The thin jacket round a heated syringe holder is open at the rear and needs a strap round it at half height. Measure forward from the holder's rear plane. The jacket is 36 mm wide outside, its front is 28 mm ahead of that plane, and its front corners have a radius of 2 mm. On each side an M2.5 screw goes through the jacket into the holder's back, 2.5 mm ahead of the plane; the strap is to share these two screws.

A sliding window pane passes 31.4 mm ahead of the plane. The jacket gets to about 100 °C, and people wipe it with solvent. There is no load beyond the pull of the screws. 500 a year.

The strap is a U of stainless steel 304, cut by laser and folded twice. Stainless stands the heat and the solvent without a coat that could discolour.

At 0.5 mm thick it bends easily to the jacket's sides as the screws are done up, and its front lies 28.5 mm from the rear plane, 2.9 mm short of the pane. A width of 10 mm leaves 3.5 mm of metal on each side of the 2.9 mm screw holes and spreads the heads' pressure over the thin jacket. The folds have an inner radius of 1 mm, tighter than the jacket's corners, so the strap bears on the flats. Its legs end 0.1 mm ahead of the rear plane and can't hold the unit off its seat.

CAD program (CadQuery, mm):

```python
"""Heater band."""

import cadquery as cq

heater_w = 36
heater_d = 23
back_t = 3
air_gap = 2
jacket_screw = (-2.5, 93)
heater_rear = -back_t - air_gap
band_w = 10
band_t = 0.5
CLEAR = {2.5: 2.9, 3: 3.4, 4: 4.5, 5: 5.5}

jacket_front, jacket_back = heater_rear - heater_d, -0.1
band_half, band_front = heater_w / 2 + band_t, jacket_front - band_t


def block(half, front, back, r):
    """A block from front to back, its front corners rounded."""
    return (
        cq.Workplane("XY", origin=(0, (front + back) / 2, 0))
        .box(2 * half, back - front, band_w)
        .edges("|Z")
        .edges("<Y")
        .fillet(r)
    )


def wrap(half, front, back, t):
    """A U round the heater, by its outside."""
    return block(half, front, back, 1 + t).cut(block(half - t, front + t, back, 1))


def make_heater_band():
    screw_hole = (
        cq.Workplane("YZ", origin=(-band_half, jacket_screw[0], 0))
        .circle(CLEAR[2.5] / 2)
        .extrude(2 * band_half)
    )
    return wrap(band_half, band_front, jacket_back, band_t).cut(screw_hole)


result = make_heater_band()
```
